The panda's head nods on a servo with an output horn at each end. Two of these parts, one a side, connect the horns to the plate that carries the head. Measure from the nod axis, at the middle of the servo.

Each horn's face is 25 mm out to the side. It is 26 mm across and has four M2.5 threads on an 18 mm circle, at 45° to the vertical. The head plate is 3 mm thick, and its underside is 63 mm above the axis. For each part it has two 3.4 mm holes, 47 mm out to the side and 9 mm ahead of and behind the axis; they are reached only from above. Stay within 90 mm of the neck's centre line.

The servo peaks at 10 N m, shared by both sides. A child may push the head sideways with 60 N; its ears reach 222 mm above the axis. We need 100 a year.

A horn face that stands upright and a plate that lies flat call for an angle bracket: 3 mm sheet of aluminium 5052-H32, which bends well, laser cut, bent once to a 4 mm inside radius and drilled afterward so that the holes are true to each other.

The upright leg is 32 mm wide with a round end, 3 mm larger than the horn all round. The foot turns outward, away from the servo, and ends 30 mm from the horn's face. The plate's screws come from above, where nobody can hold a nut, so the foot has two M3 threads.

At peak torque each leg carries 5 N m edgewise. Through the horn's holes that is 5,000 / 467 = 11 MPa. The sideways push is worse, because it bends the leg flatwise. At the top of an ear it acts 159 mm above the plate's underside and tips the head: one foot hangs by its screws, 47 mm out, and the other bears at its bend, 32 mm out. The pull is 60 N × 159 mm / 79 mm = 121 N, 20.5 mm outside the middle of the leg. With half the push on each leg, that makes 121 × 20.5 + 30 × 63 = 4,370 N mm on 48 mm³, or 91 MPa. The metal yields at about 190 MPa, so 3 mm is enough.

CAD program (build123d, mm):

```python
"""Head yoke. The nod axis is z, and x is up. z = 0 is the horn's face, 25 mm from the servo's middle; z points outward."""

import math
from build123d import *

def sind(angle):
    return math.sin(math.radians(angle))


def cosd(angle):
    return math.cos(math.radians(angle))


def ring_of(count, pcd, start=0):
    """Points evenly spaced on a bolt circle."""
    return [(pcd / 2 * cosd(start + 360 * k / count), pcd / 2 * sind(start + 360 * k / count)) for k in range(count)]


NOD_Z = 1345
HEAD_Z = 1412
SERVOS = {
    "Large": dict(length=59, width=34, height=44, horn=26, pcd=18, screw=2.5, count=4, side=(22, 36), side_screw=3,
                  rated=2.5, peak=10, speed=180, grams=165),
    "Medium": dict(length=46, width=28, height=34, horn=20, pcd=14, screw=2.5, count=2, side=(17, 27), side_screw=3,
                   rated=1, peak=3, speed=180, grams=82),
    "Small": dict(length=40, width=20, height=26, horn=16, pcd=11, screw=2, count=2, side=(10, 24), side_screw=2,
                  rated=0.6, peak=1.8, speed=240, grams=50),
}
SKULL_Z = -4
YOKE_T = 3
YOKE_FOOT = 22
FAR = 1500
CUT = Mode.SUBTRACT
CLEAR = {2: 2.4, 2.5: 2.9, 3: 3.4, 4: 4.5, 5: 5.5, 6: 6.6, 8: 9}


def rod(d, start, way, length):
    return Solid.make_cylinder(d / 2, length, Plane(start, z_dir=way))


def frame(origin, z, x):
    return Plane(origin, x_dir=x, z_dir=z).location


def drilled(d, spots, start, end):
    """Plain holes along z."""
    return [rod(d, (x, y, min(start, end)), (0, 0, 1), abs(end - start)) for x, y in spots]


HEAD_YOKE = dict(t=YOKE_T, r=4, width=32, reach=HEAD_Z + SKULL_Z - YOKE_T - NOD_Z, rise=YOKE_FOOT, ends=(32, (8, 32)),
                 cut=([], []), drilled=([(CLEAR[2.5], ring_of(4, SERVOS["Large"]["pcd"], 45))], [(3, [(0, 9), (0, -9)])]))


def bracket_leg(spec, k):
    """Leg k in the flat, about its centre, from its free end to the start of the bend."""
    straight = spec["reach"] - spec["r"] if k == 0 else spec["rise"] - spec["t"] - spec["r"]
    way, end = 1 - 2 * k, spec["ends"][k]
    with BuildSketch() as leg:
        with Locations((way * straight / 2, 0)):
            Rectangle(straight, spec["width"])
        if isinstance(end, tuple):  # a square end
            with Locations((-way * end[0] / 2, 0)):
                Rectangle(*end)
            fillet(leg.vertices().group_by(Axis.X)[0 if k == 0 else -1], 4)
        else:
            Circle(end / 2)
            with Locations((way * (straight + FAR / 2), 0)):
                Rectangle(FAR, FAR, mode=CUT)
        for d, spots in spec["cut"][k]:
            with Locations(*spots):
                Circle(d / 2, mode=CUT)
    return leg.sketch


def second_leg(spec):
    """The frame on the second leg's inner face: x away from the bend, z toward the first leg's centre."""
    return frame((spec["reach"], 0, spec["rise"]), (-1, 0, 0), (0, 0, 1))


spec = HEAD_YOKE

t, r = spec["t"], spec["r"]
with BuildPart() as bent:
    extrude(bracket_leg(spec, 0), t, dir=(0, 0, 1))
    with BuildSketch(Plane.XZ):
        with Locations((spec["reach"] - r, t + r)):
            Circle(r + t)
            Circle(r, mode=CUT)
            Rectangle(FAR, FAR, align=(Align.MIN, Align.MAX), mode=Mode.INTERSECT)
    extrude(amount=spec["width"] / 2, both=True)
    extrude(second_leg(spec) * bracket_leg(spec, 1), t, dir=(1, 0, 0))
    for place, holes in zip((Pos(0, 0, t), second_leg(spec)), spec["drilled"]):
        for d, spots in holes:
            add([place * hole for hole in drilled(d, spots, 0, -t)], mode=CUT)

result = bent.part
```
